A hollow corner tower on a model house ends in an open hexagonal top, 13 mm from centre to corner before rounding, and needs a pointed roof to close it. Below the tower's top, which is the datum, a quarter of the tower is missing where the house's own roof fits in, and that roof's rim comes to 2 mm under the datum; above it there are 56 mm to the height limit. The piece is glued on indoors and must survive being lifted by with 20 N. It should pass for painted ceramic, from a moulder without a kiln, at 40,000 a year.

To locate on the tower without pegs, the underside has a hexagonal recess 1.5 mm deep, with about 0.13 mm of play at each flat. That depth leaves 0.5 mm above the neighbouring rim.

The spire is moulded in melamine between two halves that part at the widest line of the eaves, 16.5 mm from centre to corner before rounding. Everything above that line narrows upward, including the raised rolls on the six hips, so no slide is needed.

Solid, it would be nearly 30 mm thick at the foot. A conical hollow, 9.5 mm in radius where it meets the recess and ending 23.5 mm above the underside, leaves the six slopes roughly 3.5 to 4.6 mm thick, measured level at the middle of each. The last 12 mm are solid, because the tip is where a brittle piece gets knocked, and the point is blunt and rounded. At 35.5 mm overall, it rises 34 mm above the tower.

The part in FreeCAD (millimetres):

```python
"""Spire. z = 0 is its underside, 1.5 mm below the tower's top."""

import math

import FreeCAD as App
import Part
from FreeCAD import Vector

GLUE = 0.15
STAGE_R = 13
SPIRE_R, SPIRE_H, SPIRE_EAVE, SPIRE_SEAT = 16.5, 35.5, 4.5, 1.5


def polar(r, degrees, z=0):
    """Point at radius r and the given angle, at height z."""
    a = math.radians(degrees)
    return Vector(r * math.cos(a), r * math.sin(a), z)


def hexagon(r, z=0):
    """Hexagon with a corner on +y, at height z."""
    points = [polar(r, 30 + 60 * i, z) for i in range(6)]
    return Part.makePolygon([*points, points[0]])


def rounded_hexagon(r, z, fillet):
    """The same hexagon with its corners rounded."""
    corners = []
    for i in range(6):
        angle = 30 + 60 * i
        centre = polar(r - fillet / math.cos(math.radians(30)), angle, z)
        corners.append([centre + polar(fillet, angle + turn) for turn in (-30, 0, 30)])
    edges = []
    for i, corner in enumerate(corners):
        following = corners[(i + 1) % 6]
        edges.append(Part.Arc(*corner).toShape())
        edges.append(Part.LineSegment(corner[2], following[0]).toShape())
    return Part.Wire(edges)


# A cap, so that a steel core can leave the turret
foot, neck = Vector(0, SPIRE_R - 1.7, SPIRE_EAVE - 0.7), Vector(0, 1, SPIRE_H - 3)
eaves = [
    rounded_hexagon(r, z, 1.5)
    for z, r in ((0, SPIRE_R - 1.5), (SPIRE_EAVE / 2, SPIRE_R), (SPIRE_EAVE, SPIRE_R - 0.7))
]
spire = Part.makeLoft(eaves, True, True)
roof = Part.makeLoft([hexagon(place.y + 0.5, place.z) for place in (foot, neck)], True, True)
spire = spire.fuse(roof)

# hips
hip = Part.makeCylinder(0.8, (neck - foot).Length, foot, neck - foot)
hips = [hip.rotated(Vector(0, 0, 0), Vector(0, 0, 1), 60 * i) for i in range(6)]
spire = spire.multiFuse(hips)

# blunt tip
tip = Part.makeCone(4.9, 1, 12, Vector(0, 0, SPIRE_H - 12))
rim = max(tip.Edges, key=lambda edge: edge.CenterOfMass.z)
spire = spire.fuse(tip.makeFillet(1.2, [rim]))

# seat and hollow
seat = Part.Face(hexagon(STAGE_R + GLUE)).extrude(Vector(0, 0, SPIRE_SEAT))
hollow = Part.makeCone(STAGE_R - 3, 1.5, SPIRE_H - 12)
spire = spire.cut(seat).cut(hollow)

result = spire
Part.show(result)
```
